- Carries the electronics of a 37.5 g indoor quadcopter and joins its four motor carriers.
- Datum: centre; x forward, y left.
- Carriers: on the diagonals, pushed on from outside to a stop at radius 40 mm. Each grips a tongue 2.8 to 3.2 mm wide and 1.44 to 1.76 mm thick, bearing innermost at radius 26.4. Inside radius 29.5 its slot flares on a 27.35 mm arc.
- Add-on pins: 0.5 mm square, two rows of ten, 2.0 mm pitch, y = ±11.
- Motor sockets: 0.3 mm posts at radius 17.25, 0.625 mm either side of each diagonal.
- USB legs: 0.7 × 0.25 mm at x = -16, y = -1 and 6; 0.25 × 0.4 mm at x = -13.3, y = 0 and 5.
- Antenna: 3.2 × 1.6 mm at x = 16.5, clear of other copper.
- Two battery wires, rear right.
- Load: 10 N upward, 50 mm out on a diagonal.
- 3,000 a year.

The board has to be the structure as well, so I use FR4, four copper layers, etched and routed. The arms are 3.0 mm wide and end at 40 mm with 0.5 mm corners. From 29 mm inward they flare on 27.5 mm arcs, which follow the carriers' slots and widen the arm as the bending grows.

At the innermost bearing point the load gives 10 × 23.6 = 236 N·mm on a 3.25 × 1.6 mm section, about 170 MPa. At 1.44 mm, the thinnest the carriers grip, that becomes 210 MPa, so I take 1.6 mm as nominal. The arms run diagonally to the weave, so a bending test must confirm it.

A 2 mm wide nose holds the antenna out in front of the copper, and a 15 mm tail carries the USB socket in four plated slots. Pin holes are 0.9 mm, which clears the pins' 0.71 mm diagonal. Two lugs with 2 mm eyes stand at the sides.

The part in CadQuery (millimetres):

```python
"""Main board."""

import math
import cadquery as cq

ROTORS = {"M1": -45, "M2": -135, "M3": 135, "M4": 45}
PORT_PINS, PORT_PITCH, PORT_ROWS, PORT_HOLE = 10, 2, 22, 0.9
MAIN_THICK = 1.6
ARM_TIP, ARM_WIDTH, ARM_CORNER = 40, 3, 0.5
FLARE_START, FLARE_RADIUS = 29, 27.5
NOSE_TIP, NOSE_WIDTH, NOSE_BLEND = 18.6, 2, 3
TAIL_END, TAIL_WIDTH, TAIL_BLEND = -17.6, 15, 1.8
EYE_SPAN, EYE_WIDTH, EYE_HOLE, EYE_BLEND = 30, 3.6, 2, 0.8
LEAD_PADS, LEAD_HOLE = ((-15.2, -4), (-15.2, -6.4)), 1
MOTOR_SOCKET_RADIUS = 19.6
MOTOR_PITCH = 1.25
POST_X = -2.35
POST_HOLE = 0.5
USB_SLOTS = [(x, side * y, *size) for x, y, size in ((0.4, 3.5, (1.15, 0.55)), (-2.3, 2.5, (0.55, 0.85))) for side in (1, -1)]
SPOTS = {"USB socket": (-15.6, 2.5, 180)}


def fillet_near(body, points, radius):
    uprights = body.edges("|Z")
    edges = [uprights.edges(cq.selectors.NearestToPointSelector((x, y, MAIN_THICK / 2))).val() for x, y in points]
    return body.newObject(edges).fillet(radius)


def on_arm(angle, along, across):
    c, s = math.cos(math.radians(angle)), math.sin(math.radians(angle))
    return (along * c - across * s, along * s + across * c)


half = ARM_WIDTH / 2
# The flares run tangent into the arms, a quarter turn each
flare_middle = FLARE_START * math.sqrt(2) - FLARE_RADIUS
plan = cq.Workplane("XY").moveTo(*on_arm(45, FLARE_START, -half))
for angle in (45, 135, 225, 315):
    for p in ((ARM_TIP, -half), (ARM_TIP, half), (FLARE_START, half)):
        plan = plan.lineTo(*on_arm(angle, *p))
    plan = plan.threePointArc(on_arm(angle + 45, flare_middle, 0), on_arm(angle + 90, FLARE_START, -half))
board = plan.close().extrude(MAIN_THICK)
board = fillet_near(board, [on_arm(angle, ARM_TIP, s * half) for angle in (45, 135, 225, 315) for s in (1, -1)], ARM_CORNER)

nose = cq.Workplane("XY").box(NOSE_TIP, NOSE_WIDTH, MAIN_THICK, centered=(False, True, False))
tail = cq.Workplane("XY").box(-TAIL_END, TAIL_WIDTH, MAIN_THICK, centered=(False, True, False)).translate((TAIL_END, 0, 0))
eyes = cq.Workplane("XY").slot2D(EYE_SPAN + EYE_WIDTH, EYE_WIDTH, 90).extrude(MAIN_THICK)
board = board.union(nose).union(tail).union(eyes)

waist = EYE_SPAN / 2 - 1.5
board = fillet_near(board, [(waist, s * NOSE_WIDTH / 2) for s in (1, -1)], NOSE_BLEND)
board = fillet_near(board, [(-waist - 1, s * TAIL_WIDTH / 2) for s in (1, -1)], TAIL_BLEND)
board = fillet_near(board, [(s * EYE_WIDTH / 2, t * waist) for s in (1, -1) for t in (1, -1)], EYE_BLEND)
board = fillet_near(board, [(NOSE_TIP, s * NOSE_WIDTH / 2) for s in (1, -1)], ARM_CORNER)

posts = [on_arm(angle, MOTOR_SOCKET_RADIUS + POST_X, s * MOTOR_PITCH / 2) for angle in ROTORS.values() for s in (1, -1)]
board = (
    board.faces(">Z").workplane(origin=(0, 0, 0))
    .rarray(PORT_PITCH, PORT_ROWS, PORT_PINS, 2).hole(PORT_HOLE)
    .pushPoints([(0, -EYE_SPAN / 2), (0, EYE_SPAN / 2)]).hole(EYE_HOLE)
    .pushPoints(LEAD_PADS).hole(LEAD_HOLE)
    .pushPoints(posts).hole(POST_HOLE)
)

usb_x, usb_y, usb_turn = SPOTS["USB socket"]
for x, y, *size in USB_SLOTS:
    slot = (
        cq.Workplane("XY", origin=(usb_x, usb_y, 0))
        .transformed(rotate=(0, 0, usb_turn))
        .pushPoints([(x, y)])
        .slot2D(max(size), min(size), 90 * (size[1] > size[0]))
        .extrude(MAIN_THICK)
    )
    board = board.cut(slot)

result = board
```
